Two satellite antennas stand on thin masts above a drone's frame, away from its heavy currents. Each mast needs a foot on the top plate. Heights are from the plate's upper face.
- Plate: 3 mm laminate with an 8.4 mm hole. Both sides can be reached during assembly.
- Mast: tube, 8 mm outside and 4 mm inside, with its lower end 5 mm up.
- A 3 mm antenna cable runs down inside the mast and on into the frame, and mustn't chafe.
- The antenna's top is 143 mm up. A careless hand may push it with 20 N.
- The joint mustn't work loose under rotor vibration or crush the laminate.
- Outdoors, wet. 400 a year.

Mast, cable and hole share one axis, so the foot is a turned part in 6061 with a hole right through it.

Below is an M8 stud, 9 mm long, which leaves room for a thin nut under the 3 mm plate. A 24 mm flange spreads the clamp over the laminate. The 20 N push gives 2.9 N m at the plate. Over the flange's 12 mm radius that pulls the stud with about 240 N. The thread's relief is the weakest place, with walls of 1.1 mm, and that pull adds 14 MPa to it. The relief is 2 mm long and lies within the plate's thickness, so the nut always runs on full thread.

The nut is set with thread lock, so that vibration can't turn it, and tightened to 3 N m. The 25 N m usual for a steel M8 would tear this hollow stud. At 3 N m the clamp is about 1.9 kN. That puts about 110 MPa in the relief, under half the yield strength of 6061-T6, and just under 40 MPa on the laminate beneath the nut, which doesn't crush it.

Above, a 12 mm boss holds 12 mm of mast in an 8.1 mm bore, for bonding. The 4 mm cable hole matches the mast's bore and is chamfered at its lower end, where the cable bends away.

CAD program (CadQuery, mm):

```python
"""Mast foot."""

import cadquery as cq

EDGE_BREAK = 0.4
GLUE = 0.05
MAST_D = 8
MAST_WALL = 2
MAST_LIFT = 5
MAST_FLANGE = (24, 3)
MAST_BOSS = (12, 17)
MAST_STUD = (8, 9)
MAST_RELIEF = (6.2, 2)
INNER = cq.selectors.RadiusNthSelector(0)


def half_section(*points):
    """The section of a round piece through (radius, z) points."""
    return cq.Workplane("XZ").polyline(points).close()


(flange, rim), (boss, height), (stud, length), (relief, gap) = MAST_FLANGE, MAST_BOSS, MAST_STUD, MAST_RELIEF
foot = (
    half_section((0, -length), (stud / 2 - 0.8, -length), (stud / 2, 0.8 - length), (stud / 2, -gap), (relief / 2, -gap), (relief / 2, 0),
                 (flange / 2, 0), (flange / 2, rim), (boss / 2, rim), (boss / 2, height), (0, height))
    .revolve(360, (0, 0, 0), (0, 1, 0))
    .faces(">Z").workplane()
    .cboreHole(MAST_D - 2 * MAST_WALL, MAST_D + 2 * GLUE, height - MAST_LIFT)
    .faces(">Z").edges(INNER).chamfer(EDGE_BREAK)
    .faces("<Z").edges(INNER).chamfer(EDGE_BREAK)
)

result = foot
```
